A machine that cuts grooves in walls is steadied by a pole jacked against the ceiling. This part, near the top of a mast post, guides the pole and carries the jack.

Measure from the pole's axis:
- The pole is 12.7 mm across and slides by hand.
- The post's flat steel face is 9.5 mm to one side. It is flat from 8 mm forward to 40 mm back.
- An M8 x 25 cap screw with a 13 mm head stands parallel to the pole, 19 mm behind it. Turned out by up to 12 mm, its head lifts a loose plate that grips the pole.
- The jack presses the pole up with 500 N. The plate tips over the near edge of the screw's head.

The part gets wet and dusty, and the screw must still turn. 200 a year.

One block holds both axes, so pole and screw stay parallel at 19 mm. It is milled from stainless 304, since the bore and the M8 thread stay bare in the wet.

The height of 26 mm takes the whole 25 mm screw when it is down. Turned out by 12 mm, the screw still has 13 mm in the thread. The plate pushes 12.5 mm off the pole's axis, which makes 500 x 12.5 = 6.25 N m. If this bore alone resisted that, each end would press on the pole with 240 N.

The bore is 13 mm, for 0.3 mm of play. The side toward the post is flat and lies 9.5 mm from the pole's axis, so it rests fully on the post for welding. Around the bore 2 mm of metal remains at the thinnest, and 3 mm behind the thread. The outer corners are rounded.

The model, in build123d:

```python
"""Stay guide."""

from build123d import *

Z = Vector(0, 0, 1)
POLE_BORE = 13
COLLAR_D = 19.05
STAY_GUIDE_H = 26
STAY_GUIDE_R = 8.5
STAY_TAIL = 26
JACK_AT = 19
JACK_D = 8


def outline(*corners):
    """A polygon; a corner's third number is its radius."""
    with BuildSketch() as shape:
        with BuildLine():
            Polyline(*[corner[:2] for corner in corners], close=True)
        make_face()
        for x, y, *radius in corners:
            if radius:
                fillet(shape.vertices().sort_by_distance((x, y, 0))[0], radius[0])
    return shape.sketch


def stay_guide_outline():
    """The origin is on the pole's axis; the flat side lies on the post."""
    with BuildSketch() as shape:
        add(outline((COLLAR_D / 2, -STAY_GUIDE_R, 3), (COLLAR_D / 2, STAY_TAIL), (-STAY_GUIDE_R, STAY_TAIL, 4), (-STAY_GUIDE_R, -STAY_GUIDE_R, 8)))
    return shape.sketch


with BuildPart() as guide:
    extrude(stay_guide_outline(), STAY_GUIDE_H, dir=Z)
    Hole(POLE_BORE / 2)
    with Locations((0, JACK_AT)):
        Hole(JACK_D / 2)

result = guide.part
```
